- Closes the opening in a motor housing where the brake's leads are plugged together. It comes off for service.
- Datum: centre of the opening, at the top of the squeezed gasket.
- Opening 29 × 17 mm, long side across the motor.
- Four M3 tapped holes on 44 × 16 mm.
- The connector, 8 × 6 mm, reaches 7.3 mm above the datum; its leads loop beside it within the opening.
- Flat deck 55 × 34 mm round the opening, from 14.5 mm in front of the datum to 19.5 mm behind it; up to 20 mm of height.
- From each short side of the opening a pocket in the deck, 8 mm wide and 8.5 mm deep, runs out to 24 mm from the middle.
- Rubber gasket 1 mm thick, squeezed to 0.8 mm. IP67, housing over 100 °C.
- 4,000 a year, with as little work per piece as possible.

To keep work per piece low, the cap is die cast in A380 and used as cast: it has no machined face, since a 1 mm gasket takes up the casting's unevenness.

Everything draws square to the foot, so no slide is needed. The outside leans 1.5° and the room 3°. The screw holes are cored with 2.5° of draft, from 3.3 mm at the foot to 4.4 mm at the top, so there is no drilling.

The cap measures 54 × 26 mm and is 13 mm high, with 2.5 mm walls. Inside it is 10.5 mm high, which leaves 3 mm over the connector for the leads. Solid bosses fill the corners round the screws and carry their clamping force straight down to the gasket. They begin 18 mm from the middle, clear of the opening's edge at 14.5 mm. The deck's pockets run between them and end at 24 mm, inside the end walls, which press the gasket from 24.5 to 27 mm.

The model, in CadQuery:

```python
"""Lead cap."""

import cadquery as cq

CORE_DRAFT = 1.5
CLEAR = {3: 3.4, 4: 4.5, 5: 5.5, 6: 6.6, 8: 9}
CAP_W = 54
CAP_L = 26
CAP_H = 13
CAP_WALL = 2.5
CAP_HOLES = (44, 16)


def corners(w, h):
    return [(-w / 2, -h / 2), (w / 2, -h / 2), (w / 2, h / 2), (-w / 2, h / 2)]


def drafted(outline, length, angle, blend):
    """Extrudes an outline up from z = 0, leans its walls inward and rounds its far end."""
    return (
        cq.Workplane("XY")
        .placeSketch(outline)
        .extrude(length, taper=angle)
        .faces(">Z")
        .edges()
        .fillet(blend)
    )


def rounded(w, h, r):
    return cq.Sketch().rect(w, h).vertices().fillet(r).reset()


def bossed_room(w, h, holes, boss_r):
    """The inside of a box that has a screw boss in each corner."""
    x, y = holes[0] / 2 - boss_r, holes[1] / 2 - boss_r
    return (
        cq.Sketch()
        .rect(w, h)
        .push(corners(w, h))
        .rect(w - 2 * x, h - 2 * y, mode="s")
        .reset()
        .vertices("<X or >X or <Y or >Y")
        .fillet(1.8)
        .reset()
        .vertices(cq.selectors.BoxSelector((-x - 0.1, -y - 0.1, -1), (x + 0.1, y + 0.1, 1)))
        .fillet(boss_r)
        .reset()
    )


room = bossed_room(CAP_W - 2 * CAP_WALL, CAP_L - 2 * CAP_WALL, CAP_HOLES, 4)
pins = (
    cq.Workplane("XY")
    .pushPoints(corners(*CAP_HOLES))
    .circle(CLEAR[3] / 2 - 0.05)
    .extrude(CAP_H, taper=-2.5)
)

result = (
    drafted(rounded(CAP_W, CAP_L, 3.5), CAP_H, CORE_DRAFT, 0.8)
    .cut(drafted(room, CAP_H - CAP_WALL, 3, 0.8))
    .cut(pins)
)
```
